Two motors on a robot's turret need a removable upper cover against dust and splashes. Datum: turning axis and floor, front −x.

One motor, 130 mm square, stands at (103, −22) up to z = 702. The other, also 130 square but set on its corner, lies at x = −1, z = 724, from y = 60 to −167.

The cover meets a lower skirt along (x, z) = (−213, 541), (−186, 541), (−110, 611), (89, 617), (197, 750), flush with its skin: x ±211, y −200 to 123 at z = 600. The skirt has a 4 mm high inner tongue with a foam strip, and two barbs, 5 wide and 1.5 deep, catching at z = 593, x = −35 and 15, y = −192.

Two M5 posts end at (−100, 78, 756) and (62, 78, 772). Leave 3 mm for foam round the shoulder casting, radius 134 about x = −75, z = 650, from y = 99. The arm's buffer sweeps beyond y = 129.

Fitters remove it often. 3,000 a year.

A curved shell with a lap, wells and snaps is a single moulding, and 3,000 a year can carry the mould. PC-ABS takes knocks and comes coloured, so it needs no paint.

The wall is 3.4 mm because the lap splits it: the hood keeps an outer lip of 1.55 mm and leaves 0.3 mm before the skirt's tongue. A 2 mm gap above the tongue squeezes the foam.

Only two screws are needed, toward the +y side. On the −y side, two loops snap over the barbs. Each is 2.4 mm thick and about 33 mm long to its catching edge. Bending it 1.5 mm strains it by 1.5 × 2.4 × 1.5/33² = 0.5%. Lifting alone can't release the loops: they catch on square edges, hidden behind the skirt, and it only draws them tight. So the skirt's designer is asked for a 4 mm hole with a rubber plug in front of each loop, at x = −35 and 15, z = 590; without these holes fitters can't take the hood off. Each loop ends in a 6 mm high bar, which lies right behind its hole. A fork with two 3.5 mm pins, 50 mm apart, pushes both bars 2 mm inward while the other hand lifts the hood. The catching edges, 3 mm higher up, then move about 1.75 mm and clear the 1.5 mm barbs, at a strain of 1.5 × 2.4 × 2/36² = 0.6%.

The screw wells have 3 mm floors with 7 mm holes for steel limiters, so the plastic doesn't carry the preload. The crown rises to z = 821 over the lying motor. The +y side ends at y = 122.75, clear of the buffer. It is closed but for the arch round the shoulder casting, which runs from the front to x = 62 and up to z = 787, and lets a mould slide reach the loops.

The part in build123d (millimetres):

```python
"""Turret hood."""

from functools import cache
from math import acos, atan2, cos, degrees, hypot, pi, radians, sin, tan
from build123d import *

Y = Vector(0, 1, 0)
Z = Vector(0, 0, 1)
SHOULDER_OUT = 75
SHOULDER_HIGH = 650
DRAFT = 1.5
WELL_FLOOR, LIMITER = 3, (7, 10, 1)  # a flanged steel sleeve in each screw well of the plastic covers takes the preload: across, flange across and thick
DECK = 527
RING = 134
RING_FROM = 99
RING_TO = 154
HOOD_ROWS = [(DECK - 9, -214, 213, -202, 125, 2.6, 4, 0), (600, -211, 211, -200, 123, 2.6, 4, 0), (665, -206, 209, -198, 122, 2.6, 4, 0),
             (714, -195, 207, -196, 121, 2.55, 4, 0), (742, -179, 203, -191, 120, 2.5, 3.9, 0), (763, -163, 184, -182, 118, 2.45, 3.8, 0),
             (793, -108, 147, -150, 114, 2.35, 3.5, 0), (811, -52, 106, -102, 104, 2.25, 3.1, 0), (819, -12, 62, -48, 66, 2.1, 2.5, 0),
             (821, 12, 36, -12, 18, 2, 2, 0)]
COVER_GAP = 3
LAP_GAP = 2
HOOD_WALL = 3.4
HOOD_LAP = 4
HOOD_BACK = HOOD_ROWS[1][4] - 0.25
HOOD_SEAM = [(-230, 541), (-186, 541), (-110, 611), (89, 617), (230, 791)]
HOOD_POSTS = [(-100, 78, 756), (62, 78, 772)]
HOOD_CATCHES = [(-35, -191.5, 614), (15, -192.1, 614)]
CATCH = (22, 2.4, 12, -27)
CATCH_WINDOW = (12, 6, -21)


def polar(r, angle, z=0):
    return Vector(r * cos(radians(angle)), r * sin(radians(angle)), z)


def spot(frame, *point):
    """A point of a frame, seen from outside it."""
    return (frame * Pos(Vector(*point))).position


def way(frame, direction=Z):
    return spot(frame, direction) - frame.position


def frame_at(origin, out, x=None):
    return Location(Plane(origin, x_dir=x, z_dir=out))


def corners(wide, high, x=0, y=0):
    return [(x + a * wide / 2, y + b * high / 2) for a, b in ((1, 1), (-1, 1), (-1, -1), (1, -1))]


ALONG_X = Location(Plane.YZ)


def belt(circles):
    """The face inside a belt that is laid round circles (x, y, radius)."""
    pairs = list(zip(circles, [*circles[1:], circles[0]]))
    if sum(a[0] * b[1] - a[1] * b[0] for a, b in pairs) < -1e-6:
        return belt(circles[::-1])
    normals = [degrees(atan2(b[1] - a[1], b[0] - a[0]) - acos((a[2] - b[2]) / hypot(b[0] - a[0], b[1] - a[1]))) for a, b in pairs]
    rim = lambda circle, angle: Vector(*circle[:2]) + polar(circle[2], angle)
    edges = []
    for (a, b), before, after in zip(pairs, [normals[-1], *normals], normals):
        edges.append(Edge.make_three_point_arc(rim(a, before), rim(a, before + (after - before) % 360 / 2), rim(a, after)))
        edges.append(Edge.make_line(rim(a, after), rim(b, after)))
    return Face(Wire(edges))


def polygon(points):
    return Face(Wire.make_polygon([Vector(*p) for p in points]))


def smooth(points, stretches=1):
    """The face inside a closed spline, whose rim is divided into that many edges."""
    if stretches == 1:
        return Face(Wire([Edge.make_spline(points, periodic=True, parameters=list(range(len(points) + 1)))]))
    run, p = len(points) // stretches, lambda k: points[k % len(points)]
    slope = lambda k: ((p(k + 1) - p(k - 1)) * 8 - p(k + 2) + p(k - 2)) / 12
    return Face(Wire([Edge.make_spline([p(k + i) for i in range(run + 1)], [slope(k), slope(k + run)], parameters=list(range(run + 1)), scale=False)
                      for k in range(0, len(points), run)]))


def oval(x0, x1, y0, y1, low=2, high=2, mid=None, stretches=1):
    """A section that is widest at mid; its fullness below and above is 2 for an ellipse and 6 for nearly a square."""
    mid, points = (y0 + y1) / 2 if mid is None else mid, []
    for k in range(24):
        c, s = cos(k * pi / 12), sin(k * pi / 12)
        n, reach = (high, y1 - mid) if s > 0 else (low, mid - y0)
        r = (abs(c) ** n + abs(s) ** n) ** (-1 / n)
        points.append(Vector((x0 + x1) / 2 + (x1 - x0) / 2 * r * c, mid + reach * r * s))
    return smooth(points, stretches)


def prism(face, start, end, frame=Location()):
    with BuildPart() as body:
        extrude(frame * Pos(0, 0, start) * face, end - start, dir=way(frame))
    return body.part


def chamfered(profile):
    """A turned profile's points (radius, z); a third number breaks that corner."""
    points = []
    for before, (r, z, *edge), after in zip([profile[-1], *profile], profile, [*profile[1:], profile[0]]):
        here = Vector(r, z)
        points += [tuple(here + (Vector(*other[:2]) - here).normalized() * edge[0])[:2] for other in (before, after)] if edge else [(r, z)]
    return points


def half_section(profile):
    return Plane.XZ * polygon(chamfered(profile))


def turned(profile, frame=Location()):
    with BuildPart() as body:
        revolve(frame * half_section(profile), Axis(frame.position, way(frame)))
    return body.part


def post(r, root, top, frame=Location(), draft=DRAFT):
    """A round boss of radius r at its top, with draft."""
    return turned([(0, root), (r + abs(top - root) * tan(radians(draft)), root), (r, top), (0, top)], frame)


def gable(at, out, pull=Y, wide=700):
    """What lies outside a face that crosses the parting: it falls away to both sides by the draft."""
    drop = wide / 2 * tan(radians(DRAFT))
    return prism(polygon([(0, 0), (-drop, wide / 2), (30, wide / 2), (30, -wide / 2), (-drop, -wide / 2)]), -wide / 2, wide / 2, frame_at(at, out.cross(pull), out))


def even(rows, step):
    """Rows at even steps, on curves that pass through the given ones and never overshoot them."""
    steps = [hypot(b[0] - a[0], max(abs(v - u) for u, v in zip(a[1:5], b[1:5]))) for a, b in zip(rows, rows[1:])]
    rates = [[(v - u) / h for u, v in zip(a, b)] for a, b, h in zip(rows, rows[1:], steps)]
    slopes = [rates[0], *([2 * p * q / (p + q) if p * q > 0 else 0 for p, q in zip(a, b)] for a, b in zip(rates, rates[1:])), rates[-1]]
    out, count = [], max(round(sum(steps) / step), 6)
    for i in range(count + 1):
        s, k = i * sum(steps) / count, 0
        while k < len(steps) - 1 and s > steps[k]:
            s, k = s - steps[k], k + 1
        t, h = s / steps[k], steps[k]
        out.append([(1 + 2 * t) * (1 - t) ** 2 * a + t * (1 - t) ** 2 * h * p + t * t * (3 - 2 * t) * b + t * t * (t - 1) * h * q
                    for a, b, p, q in zip(rows[k], rows[k + 1], slopes[k], slopes[k + 1])])
    return out


def sculpted(rows, frame=Location(), step=16, pull=None):
    """A loft through ovals; with the pull of its mould, its ends have draft."""
    with BuildPart() as body:
        loft([frame * Pos(0, 0, row[0]) * oval(*row[1:]) for row in even(rows, step)])
        if pull:
            add([gable(spot(frame, 0, 0, row[0] - 0.3 * side), way(frame) * side, pull) for row, side in ((rows[0], -1), (rows[-1], 1))], mode=Mode.SUBTRACT)
    return body.part


def hollowed(rows, wall):
    """The rows of the room inside a wall."""
    out = []
    for before, row, after in zip([rows[0], *rows], rows, [*rows[1:], rows[-1]]):
        leans = [atan2((after[i] - before[i]) * (1 if i % 2 else -1), after[0] - before[0]) for i in range(1, 5)]
        drop = wall * sum(map(sin, leans)) / 4
        out.append((row[0] - drop, *(row[i] + (wall - drop * sin(a)) / cos(a) * (1 if i % 2 else -1) for i, a in enumerate(leans, 1)), *row[5:]))
    return out


SIDE = Location(Plane.XZ)


def arch(r, low=DECK):
    """The outline of the shoulder's housing: round above its axis, with draft down to the deck."""
    foot = r + (SHOULDER_HIGH - low + 40) * tan(radians(DRAFT)) - 5
    return [(-SHOULDER_OUT, SHOULDER_HIGH, r), (-SHOULDER_OUT - foot, low - 40, 5), (-SHOULDER_OUT + foot, low - 40, 5)]


def upright(circles, near, far, top):
    """A wall on the deck, from near to far at its top, with draft on both faces."""
    lean = (top - DECK) * tan(radians(1))
    with BuildPart() as wall:
        extrude(SIDE * belt(circles), 2 * RING_TO, both=True)
        extrude(Plane.YZ * polygon([(near - lean, DECK), (far + lean, DECK), (far, top), (near, top)]), 300, both=True, mode=Mode.INTERSECT)
    return wall.part


def shoulder_housing(grow=0):
    return upright(arch(RING + grow), RING_FROM - grow, RING_TO + 1.5, SHOULDER_HIGH + RING + 1 + grow)


@cache
def hood_skin(wall=0):
    return sculpted(hollowed(HOOD_ROWS, wall), step=22)


def under_seam(rise=0, low=DECK - 40):
    """All that lies under the seam between skirt and hood."""
    return prism(polygon([(HOOD_SEAM[0][0], low), *((x, z + rise) for x, z in HOOD_SEAM), (HOOD_SEAM[-1][0], low)]), -230, 230, SIDE)


def wells(places, top, grow=0):
    """Screw wells that stand on (x, y, z); grown by their wall, the bosses round them."""
    return [post(5.5 + grow, top, z + (0 if grow else WELL_FLOOR), Pos(x, y), 0.75) for x, y, z in places]


@cache
def hood_body():
    with BuildPart() as body:
        add(hood_skin())
        split(bisect_by=Plane.XZ.offset(-HOOD_BACK), keep=Keep.TOP)
        add(wells(HOOD_POSTS, 830), mode=Mode.SUBTRACT)
        add(well_holes(HOOD_POSTS), mode=Mode.SUBTRACT)
    return body.part


@cache
def hood_rooms():
    bosses = wells(HOOD_POSTS, 830, 2.2)
    return [under_seam(), hood_skin(HOOD_WALL / 2 - 0.15) & under_seam(HOOD_LAP + LAP_GAP), hood_skin(HOOD_WALL) - bosses, shoulder_housing(COVER_GAP)]


def well_holes(places):
    return [post(LIMITER[0] / 2, z + WELL_FLOOR + 1, z, Pos(x, y), 0) for x, y, z in places]


def hood_catches():
    """Each loop hangs from a shelf on the wall, behind the foam, and has a lead-in at its tip; a pin through the skirt, at z = 590, pushes its bar in."""
    (wide, thick, root, tip), (window, top, bar) = CATCH, CATCH_WINDOW
    with BuildPart() as loop:
        add(prism(polygon([(-5.5, root + 0.15), (thick, root), (thick, tip), (1.2, tip), (0.3, tip + 2), (0, root - 2), (-5.5, root - 2)]), -wide / 2, wide / 2, ALONG_X))
        add(prism(polygon(corners(window, top - bar, 0, (top + bar) / 2)), -thick - 1, 1, SIDE), mode=Mode.SUBTRACT)
    return [Pos(at) * loop.part for at in HOOD_CATCHES]


with BuildPart() as hood:
    add(hood_body())
    for room in hood_rooms():
        add(room, mode=Mode.SUBTRACT)
    add(hood_catches())

result = hood.part
```
